Two small distance sensors warn a hospital robot of stairs by watching the floor ahead. Each needs a mount on a flat steel deck.

Datum: on the deck's top, midway between two M4 threads that lie 22 mm apart across the direction of view.
- Sensor: 36 wide, 18 high, 13 deep, 10 g. Its back has two M3 threads 22 mm apart on the centre line.
- The middle of its back sits 19.3 mm ahead of the datum and 16.2 above the deck.
- The beam dips 18° below level. One degree more brings its spot on the floor 55 mm nearer, and only 60 can be spared.
- The beam passes down through a window in the deck, 28 wide, which runs from 49 to 109 mm ahead of the datum.
- Indoors, with disinfectant mist.
- 600 a year.

The angle is what matters here; the load is 10 grams. One bend in 2 mm steel sheet sets it: foot and upright enclose 108°, so the sensor's back lies square to a beam that dips 18°. The bend has to be held within a degree, which is the one dimension to check on the press brake.

The upright leans forward over the deck, with the sensor on its front. Its two 3.4 mm holes are 17 mm up the slope, and the sheet ends at the sensor's upper edge. The foot runs 22 mm backward, away from the beam, with two 4.5 mm holes that a driver reaches from above.

I make it 36 mm wide, as wide as the sensor, which leaves ample metal outside the holes. The inside bend radius equals the sheet's thickness. Laser cutting makes the holes with the outline, and zinc plating protects the cut edges.

CAD program (OpenSCAD, mm):

```openscad
// Ranger bracket. The origin lies on the deck's top at the bend, 14 mm ahead of the datum; the sensor looks toward -y.

$fn = 96;

CLEAR_3 = 3.4;
CLEAR_4 = 4.5;
RANGER = [36, 18, 13];
RANGER_DIP = 18;
RANGER_UP = 17;
RANGER_XS = [-11, 11];
RANGER_FOOT = 22;
RANGER_HOLES = [for (x = RANGER_XS) [x, 14]];
SHEET = 2;
BEND = 2 * SHEET;  // outer radius
eps = 0.01;

module ranger_seat() {
    rotate([90 + RANGER_DIP, 0, 0])
        translate([0, RANGER_UP, 0])
            children();
}

function arc(centre, r, from, to, steps = 24) =
    [for (i = [0 : steps])
        let (a = from + (to - from) * i / steps)
            centre + r * [cos(a), sin(a)]];

// The section of the bent strip, y to the right and z up.
module wall() {
    top = (RANGER_UP + RANGER[1] / 2) * [-sin(RANGER_DIP), cos(RANGER_DIP)];
    centre = [BEND * tan((90 - RANGER_DIP) / 2), BEND];
    polygon(concat(
        [top],
        arc(centre, BEND, 180 + RANGER_DIP, 270),
        [[RANGER_FOOT, 0], [RANGER_FOOT, SHEET]],
        arc(centre, BEND - SHEET, 270, 180 + RANGER_DIP),
        [top + SHEET * [cos(RANGER_DIP), sin(RANGER_DIP)]]
    ));
}

module bracket() {
    difference() {
        rotate([90, 0, 90])
            linear_extrude(RANGER[0], center = true)
                wall();

        for (p = RANGER_HOLES)
            translate([p[0], p[1], -eps])
                cylinder(d = CLEAR_4, h = SHEET + 2 * eps);

        ranger_seat()
            for (x = RANGER_XS)
                translate([x, 0, -2 * SHEET])
                    cylinder(d = CLEAR_3, h = 2 * SHEET + eps);
    }
}

bracket();
```
